- Holds four copper bars under a generator's main breaker, where fitters bolt on a 400 V, 87 A site cable.
- Origin: the middle of the breaker's lower edge, in the plane of four mounting spacers' faces. Heights are up, depths forward.
- Spacers: M5 screws 72 mm to each side, at heights 13 and 53. Nothing lower can carry the part.
- Breaker: 120 mm wide, in front of and behind this plane.
- Bars: 20 x 3 mm at a pitch of 30, backs at depth 19, lower ends at height -81. Above -31 they slant back to the breaker.
- Each bar has an M8 terminal at -68, with a 12.7 mm round nut behind it, and a 5.5 mm hole at -49.
- Cable lugs reach down to -100.
- Tightening: 15 N m a terminal, assumed.
- The box's wall is at depth 53.5.
- 300 a year.

The terminals hang below everything that could carry them, so the support reaches up past the breaker. Two arms, 21 mm wide, pass it with 2 mm of play and take the four screws. GPO-3 insulates and resists tracking. It is milled from a 40 mm block, as 300 a year would not repay a mould.

Each bar lies in a channel 20.6 mm wide. When a terminal is tightened, the bar turns by its small play and bears on both walls. Over about 45 mm of length that is 15 / 0.045 = 330 N, so the breaker's terminals are spared the torque.

The walls are 9.4 mm thick and stand 18 mm above the bars, which parts the phases. They run down to -101 mm, past the lugs' ends, and up to 2 mm below the breaker. The floor is shorter, so the bars can slant back between the walls.

The floor is 19 mm thick. It has a 13.5 mm well for each nut and an M5 thread that holds each bar.

The model, in FreeCAD:

```python
"""Load support, drawn in the generator set's coordinates: x across, y forward, z up. The brief's origin lies at (497, 165, 885)."""

import FreeCAD as App
import Part
from FreeCAD import Vector
from math import sin, tan

SIDES = (-1, 1)
WALL_Y = 135
MAIN = (497, 950)
MAIN_SIZE = (120, 130, 81)
MAIN_PITCH = 30
STUDS = [(MAIN[0] + MAIN_PITCH * (k - 1.5), 0) for k in range(4)]  # L1, L2, L3, N
BAR = (20, 3)
RAIL_SPACER = 30
LOAD_Y = 184
LOAD_Z = 817
LOAD_SCREW_Z = 836
SUPPORT_Y, SUPPORT_Z, SUPPORT_FLOOR = (WALL_Y + RAIL_SPACER, WALL_Y + RAIL_SPACER + 40), (784, 883, 950), (802, 846)
SUPPORT_CHANNEL, SUPPORT_R, SUPPORT_WELL, SUPPORT_SEAT, NUT_WELL = BAR[0] + 0.6, 6.5, 11, 5, 13.5
SUPPORT_SCREWS = [(MAIN[0] + s * 72, z) for s in SIDES for z in (898, 938)]
Y = Vector(0, 1, 0)


def rounded_edges(points, radii):
    """Straights and tangent arcs through the corners."""
    count, corners = len(points), []
    for k, (p, r) in enumerate(zip(points, radii)):
        a, b = (points[k - 1] - p).normalize(), (points[(k + 1) % count] - p).normalize()
        half = a.getAngle(b) / 2
        corners.append((p + a * (r / tan(half)), p + (a + b).normalize() * (r / sin(half) - r), p + b * (r / tan(half))))
    edges = []
    for k, (start, middle, end) in enumerate(corners):
        edges.append(Part.Arc(start, middle, end).toShape())
        following = corners[(k + 1) % count][0]
        if (following - end).Length > 1e-6:
            edges.append(Part.LineSegment(end, following).toShape())
    return edges


def outline(y, *corners):
    """A face across Y through corners (x, z, radius)."""
    return Part.Face(Part.Wire(rounded_edges([Vector(x, y, z) for x, z, _ in corners], [r for _, _, r in corners])))


def mirrored(*corners):
    """The corners of one half, and those of the other across u = 0."""
    return [*corners, *((-c[0], *c[1:]) for c in reversed(corners) if c[0])]


def holes(shape, start, end, d, *centres):
    return shape.cut([Part.makeCylinder(d / 2, end - start, Vector(x, start, z), Y) for x, z in centres])


CLEAR = {4: 4.5, 5: 5.5, 6: 6.6, 8: 9, 10: 11, 12: 13.5}


def support_outline(y):
    """Two arms beside the main breaker, and five barriers that run on above and below the floor."""
    (foot, tips, top), (low, high), half, r = SUPPORT_Z, SUPPORT_FLOOR, SUPPORT_CHANNEL / 2, SUPPORT_R
    ways, inside, side, outside = [x - MAIN[0] for x, _ in STUDS[2:]], MAIN_SIZE[0] / 2 + 2, 2.5 * MAIN_PITCH - half, SUPPORT_SCREWS[-1][0] - MAIN[0] + 11
    below = [corner for u in ways for corner in ((u - half, foot, 1), (u - half, low, r), (u + half, low, r), (u + half, foot, 1))]
    above = [corner for u in ways for corner in ((u - half, tips, 1), (u - half, high, r), (u + half, high, r), (u + half, tips, 1))][:-1]
    arm = [(side, foot, 1), (side, high, 10), (outside, tips - 5, 10), (outside, top, 4), (inside, top, 4), (inside, tips, 10), (ways[1] + half, tips - 12, 2)]
    return outline(y, *[(MAIN[0] + u, *rest) for u, *rest in mirrored(*below, *arm, *above[::-1])])


back, front = SUPPORT_Y
part = support_outline(back).extrude(Y * (front - back))
part = part.cut([
    Part.makeBox(SUPPORT_CHANNEL, front - LOAD_Y, SUPPORT_Z[1] - SUPPORT_Z[0], Vector(x - SUPPORT_CHANNEL / 2, LOAD_Y, SUPPORT_Z[0]))
    for x, _ in STUDS
])
part = holes(part, back, LOAD_Y, NUT_WELL, *[(x, LOAD_Z) for x, _ in STUDS])
part = holes(part, back, LOAD_Y, 5, *[(x, LOAD_SCREW_Z) for x, _ in STUDS])
part = holes(part, back, front, CLEAR[5], *SUPPORT_SCREWS)
part = holes(part, back + SUPPORT_SEAT, front, SUPPORT_WELL, *SUPPORT_SCREWS)

result = part.removeSplitter()
Part.show(result)
```
